- Job: the upright pivot on which one rotor blade folds. Heights run from the blade's middle plane.
- Blade root: 49.8 mm high, centred, with a 20 mm bore and a 6 mm cross hole at height 0, square to the blade. It must turn with the pin.
- Above and below, PTFE-lined bushes of 20 mm bore lie from 25 to 36.5 mm. The upper plate ends at 38.5 mm; under the lower bush the hole is open, with the edge of a housing partly across it at -42.5 mm.
- On the upper plate stands a small gear drive. Its socket is 14 mm round with flats 10 mm apart, and 10 mm deep. It turns the pin by 88° with 24 N m at most, rotor at rest.
- In flight the blade pulls outward with about 37 kN.
- 60,000 a year, outdoors.

The pull divides between two bushes, 18.5 kN each. That is 59 MPa in shear on a 20 mm pin, but bending governs: with the root's load spread over its height, 18.5 kN × 18 mm = 0.33 kN m, or about 430 MPa. Hardened and tempered 42CrMo4 holds about 750 MPa at this thickness.

The pin is turned from bar, hardened, and ground to 19.96 mm, as the lined bushes need a hard, smooth partner. The bearing part runs from -37.5 to 37.5 mm, through both bushes and free of the housing below. Chamfers of 1 mm let it enter.

Above, it steps down to a 14 mm tang with flats 10 mm apart, which reaches into the drive. The drive can be lifted off without touching the pivot. The tang ends at 48 mm, 0.5 mm short of the socket's floor. The blade root can rise 0.1 mm between the bushes, so with a tang that filled the socket, the blade's lift would push on the drive.

The 6 mm cross hole locks the blade root to the pin. It runs square to the blade's pull, so it lies along the neutral axis and costs little strength in bending.

The part in CadQuery (millimetres):

```python
"""Blade pin."""

import cadquery as cq

LEAD_IN = 0.5  # chamfer of bores; pins have twice as much
RUNNING_PLAY = 0.04
CROSS_PIN_D = 6
HUB_SEAT = 74
PIVOT_D = 20
PIVOT_TANG = (14, 10, 10)
HUB_CAP_Z = (127, 139)
BLADE_Z = (HUB_SEAT + HUB_CAP_Z[0]) / 2

PIVOT_TOP = HUB_CAP_Z[1] - BLADE_Z
TANG_FOOT = PIVOT_TOP - 0.5
TANG_END = PIVOT_TOP + PIVOT_TANG[2] - 0.5  # short of the socket's floor, since the blade can rise 0.1

chamfer = 2 * LEAD_IN
pin_r = (PIVOT_D - RUNNING_PLAY) / 2
tang_r = PIVOT_TANG[0] / 2
high = PIVOT_TOP - 1

BLADE_PIN = [
    (0, -high),
    (pin_r - chamfer, -high),
    (pin_r, -high + chamfer),
    (pin_r, high - chamfer),
    (pin_r - chamfer, high),
    (tang_r, high),
    (tang_r, TANG_END - chamfer),
    (tang_r - chamfer, TANG_END),
    (0, TANG_END),
]

pin = cq.Workplane("XZ").polyline(BLADE_PIN).close().revolve(360, (0, 0, 0), (0, 1, 0))

# flats of the tang
flat_y = (PIVOT_TANG[1] / 2 + PIVOT_D) / 2
flats = (
    cq.Workplane("XY", origin=(0, 0, TANG_FOOT))
    .pushPoints([(0, flat_y), (0, -flat_y)])
    .rect(2 * PIVOT_D, PIVOT_D - PIVOT_TANG[1] / 2)
    .extrude(PIVOT_TOP)
)

cross_hole = cq.Workplane("XZ").circle(CROSS_PIN_D / 2).extrude(PIVOT_D / 2, both=True)

result = pin.cut(flats).cut(cross_hole)
```
